Design the start button on top of a robot vacuum. It passes a finger's press down to a small switch on the circuit board, and should also glow from a lamp that sits beside that switch.

Heights are from the top of the switch's plunger at rest, which is 3.5 mm across and travels 0.3 mm. A round guide hole in the deck, 4.3 mm across, runs from 10.4 to 17.9 on the same axis; the deck's top is at 17.9. Above it the outer cover has a hole of 14.5 mm. The rim under that hole is at 20.6, and the cover's outer surface at about 23.3. The cover is fitted last, from above, over the button.

Allow for a thumb press of 20 N. The cover must never hold the switch down, whatever the tolerances, and the button must not fall out when the robot is turned over.

One clear polycarbonate moulding is to do both jobs: a long stem reaches the switch and carries the lamp's light up to the cap. With a plain foot 3.5 mm across, the cap would hardly glow. Such a foot is no wider than the plunger that it stands on, which hides it from the lamp, and light that strikes the stem's smooth side mostly passes straight through. The lowest 3 mm of the stem is therefore a pin 2 mm across, so that the step above the pin, about 6 mm², catches the light.

It stands 23.2 mm tall, so the cap ends level with the cover. The cap is 14 mm across in the 14.5 hole. The stem grows from 3.5 mm above its pin to 4 at the cap, which is its draft, and still has about 0.4 mm of play at the top of the guide. A press of 20 N on a plain 9.6 mm² foot would be 2 MPa; on the 2 mm pin it is 6.4 MPa, still little for polycarbonate.

A flange 17.2 mm across and 1.2 thick sits under the cover's rim and traps the button without a fastener. It has 0.5 mm of room above, so a low cover can't press the switch, and 1 mm below, more than the 0.3 mm stroke. The cap is hollow round the stem, with a 1.8 mm roof and 1.5 mm wall, to keep sink marks out of most of the visible face. The 4 mm stem is over twice as thick as the roof, though, and will still draw a mark in the middle. A dish 8 mm across and 0.3 mm deep hides it there, and leaves the roof 1.6 mm thick beside the stem.

The model, in build123d:

```python
"""Start button. Clear, to carry light from the lamp beside the switch up its stem.

Heights count from the robot's underside; the top of the switch's plunger is at 34.6.
"""

from build123d import *

ADD = Mode.ADD
KEY_D = 14
KEY_FLANGE_H = 54.7
KEY_PLAY = 0.5  # over the button's flange, so that the cover never presses the key
BOARD_H = 28
BOARD_T = 1.6
PIN_D, PIN_L = 2, 3  # the stem stands on a pin, and the step above it catches the lamp's light
DISH_D, DISH_DEPTH = 8, 0.3  # hides the sink mark over the stem


def outline(points, radius=0):
    """A polygon with rounded corners; a third number gives a corner its own radius."""
    with BuildSketch() as sketch:
        Polygon(*[p[:2] for p in points], align=None)
        for x, y, *own in points:
            if corner := own[0] if own else radius:
                fillet(sketch.vertices().sort_by_distance((x, y, 0))[0], corner)
    return sketch.sketch


def revolved(points, arc=360, start=0):
    """A profile of (r, z) turned about z, as a solid of its own."""
    with BuildPart() as part:
        revolve(Rot(0, 0, start) * (Plane.XZ * outline(points)), Axis.Z, arc)
    return part.part


def turned(points, mode=ADD, arc=360, start=0):
    add(revolved(points, arc, start), mode=mode)


foot, top = BOARD_H + BOARD_T + 5, KEY_FLANGE_H + KEY_PLAY + 2.6
with BuildPart() as button:
    turned([(0, foot), (PIN_D / 2, foot), (PIN_D / 2 + 0.03, foot + PIN_L), (1.75, foot + PIN_L), (2, top - 1.8), (KEY_D / 2 - 1.6, top - 1.8), (KEY_D / 2 - 1.5, KEY_FLANGE_H - 1.2), (KEY_D / 2 + 1.6, KEY_FLANGE_H - 1.2),
            (KEY_D / 2 + 1.6, KEY_FLANGE_H), (KEY_D / 2, KEY_FLANGE_H), (KEY_D / 2 - 0.05, top, 0.6),
            (DISH_D / 2, top), (DISH_D / 4, top - DISH_DEPTH, 20), (0, top - DISH_DEPTH)])

result = button.part
```
